In the shoulder of a force-feedback arm, a rope drum works a crank, which moves the forearm through a push rod. Design the shaft between drum and crank.

Positions along the axis count from the push rod's plane, toward the drum:

1. Bearings of 15 mm bore at -12 to -5, 19 to 26 and 35 to 42 mm. A spacer between the inner rings fills 26 to 35 mm.
2. Crank, 15 mm bore, from -4.8 to 19 mm, with a 5 mm cross hole at 10.5 mm, square to the drum's flats.
3. Drum from 42 to 56 mm: 15 mm socket with two flats, 12 mm apart. A washer and an M4 screw draw it on.

Torque from drum to crank reaches 22.4 N m and reverses; the rod pulls or pushes with 1.45 kN. The user's hand would feel any play. The shaft turns through less than half a turn. Forty are needed each year.

Torque enters at one end and leaves near the other, through parts that all have a 15 mm bore. The shaft is therefore one plain 15 mm diameter, 67 mm long, and the bearings, crank and drum slide on from its ends. It stops 0.5 mm short of the outer faces at both ends, so the washer clamps the drum and not the shaft.

A 5 mm reamed cross hole takes the crank's pin. At 22.4 N m each side of the pin carries 22,400 / 15 = 1.5 kN, or 76 MPa in shear. At the drum end two flats, 12 mm apart and 14 mm long, fill a tight socket, and an M4 thread 11 mm deep draws it on. Counting only the 12 mm circle between the flats, torsion makes 66 MPa there.

These reversing stresses, with a hole through the section, call for 42CrMo4. The shaft is turned; flats and hole are milled in one clamping, so that they stay in line.

CAD program (FreeCAD, mm):

```python
"""Drive shaft."""

import math

import FreeCAD as App
import Part
from FreeCAD import Vector

JOINT_BEARING = (15, 28, 7)
CHEEK_OUT = 42
DRUM_HUB = 56
DRUM_FLATS = 12
PLATE_SEAT = 5
CRANK_PIN_Y = 10.5
X = Vector(1, 0, 0)
Z = Vector(0, 0, 1)
O = Vector(0, 0, 0)
THREAD_PITCH = {2: 0.4, 2.5: 0.45, 3: 0.5, 4: 0.7, 5: 0.8, 6: 1, 8: 1.25}
LEAD_IN = 0.4


def tapped(at, way, d, depth):
    pitch = THREAD_PITCH[d]
    pilot = depth + 2 * pitch
    drill = round(d - pitch, 1 if d > 3 else 2)
    thread = Part.makeCylinder(d / 2, depth, at, way)
    return thread.fuse(Part.makeCylinder(drill / 2, pilot, at, way))


def turned(r, start, end, edge=0.4):
    section = Part.makePolygon([
        Vector(0, 0, start),
        Vector(r - edge, 0, start),
        Vector(r, 0, start + edge),
        Vector(r, 0, end),
        Vector(0, 0, end),
        Vector(0, 0, start),
    ])
    return Part.Face(section).revolve(O, Z, 360)


def two_flats(d, across):
    """A round with two flats across x, by which the drum turns the shaft."""
    r, x, corner = d / 2, across / 2, 2.1
    # centre of the corner's arc, and the angle at which it meets the round
    cx = x - corner
    cy = math.sqrt((r - corner) ** 2 - cx ** 2)
    angle = math.atan2(cy, cx)
    mx = cx + corner * math.cos(angle / 2)
    my = cy + corner * math.sin(angle / 2)
    tx, ty = r * math.cos(angle), r * math.sin(angle)

    half = [
        Part.LineSegment(Vector(x, -cy, 0), Vector(x, cy, 0)).toShape(),
        Part.Arc(Vector(x, cy, 0), Vector(mx, my, 0), Vector(tx, ty, 0)).toShape(),
        Part.Arc(Vector(tx, ty, 0), Vector(0, r, 0), Vector(-tx, ty, 0)).toShape(),
        Part.Arc(Vector(-tx, ty, 0), Vector(-mx, my, 0), Vector(-x, cy, 0)).toShape(),
    ]
    return Part.Face(Part.Wire(half + [e.rotated(O, Z, 180) for e in half]))


def drive_tang(place, d, across, length):
    """Two flats from place to the shaft's end, with a lead-in."""
    tang = two_flats(d - 0.02, across).extrude(Z * length)
    rim = [e for e in tang.Edges if abs(e.CenterOfMass.z - length) < 1e-4]
    return tang.makeChamfer(LEAD_IN, rim).translated(place)


def crank_shaft(start, tang_at, tip):
    r = JOINT_BEARING[0] / 2
    part = turned(r, start, tang_at)
    part = part.fuse(drive_tang(Z * tang_at, JOINT_BEARING[0], DRUM_FLATS, tip - tang_at))
    part = part.removeSplitter()
    part = part.cut(tapped(Z * tip, -Z, 4, 11))
    return part.cut(Part.makeCylinder(5 / 2, 2 * r + 2, Vector(r + 1, 0, CRANK_PIN_Y), -X))


tip = DRUM_HUB - 0.5

result = crank_shaft(0.5 - PLATE_SEAT - JOINT_BEARING[2], CHEEK_OUT - 0.5, tip)
Part.show(result)
```
